Seat for a chain drive that slides on the lower right corner of a ring frame. The datum is the sprocket's axis with a new chain; "outward" points to the frame's corner.
- It is welded to a corner plate whose outer face is 108 mm from the frame's middle plane. The seat must lie at 125, square to the roller axles.
- The corner plate has a 200 mm opening, centred 11 outward, which must stay free for a roller and the sprocket.
- The drive's plate is 20 thick and slides 4 inward and 24 outward. Four M12 × 40 bolts with 5 mm washers clamp it, at 70 inward and 190 to either side, and at 12 outward and 150 to either side.
- A roller's saddle begins 139 inward. The foot's sole and gusset are 161 mm below and beside the datum.
- The chain pulls with 6 kN, on one head 196 mm from the seat: 1.2 kN m of tilt. The drive's torque is 466 N m.
- 120 a year.

Welding pulls a corner plate out of true, and the sprocket has to run in the chain's plane. So the drive gets a seat of its own, laser-cut from thicker S235 plate and faced to 17 mm on the welded frame, square to the roller axles.

The pad surrounds the opening with a 200 mm hole on the same centre. It is 450 mm wide, which gives the drive plate a broad base against the tilt. Its two sloping edges run parallel to the foot's sole and gusset and stay 8 mm from them, which leaves room for the weld. The inner edge, at 108, is 31 mm from the roller's saddle.

Four M12 threads go right through. A 40 mm bolt loses 5 to the washer and 20 to the drive's plate, so 15 mm hold in the pad.

Shared evenly, torque and pull load a bolt sideways with at most 466 / 0.706 + 6,000 / 4 = 2.2 kN, which the clamped faces must carry by friction.

CAD program (build123d, mm):

```python
"""Motor pad."""

from build123d import *

OPENING_D, OPENING_R = 200, 1105
DRIVE_R = 1094  # the sprocket that draws a new chain taut
MOTOR_PAD_T = 17
MOTOR_PAD_OUTLINE = [(-108, 225), (-8, 225), (160, 57)]
CLAMP_BOLTS = [(-70, 190), (12, 150), (12, -150), (-70, -190)]


def mirrored(half):
    """The corners of an outline that is symmetric about X."""
    return [(x, -y) for x, y in half] + half[::-1]


with BuildPart() as pad:
    with BuildSketch():
        Polygon(*mirrored(MOTOR_PAD_OUTLINE), align=None)
        with Locations((OPENING_R - DRIVE_R, 0)):
            Circle(OPENING_D / 2, mode=Mode.SUBTRACT)
    extrude(amount=MOTOR_PAD_T)
    with Locations(*CLAMP_BOLTS):  # the drill runs on into the corner plate
        Hole(12 / 2)

result = pad.part
```
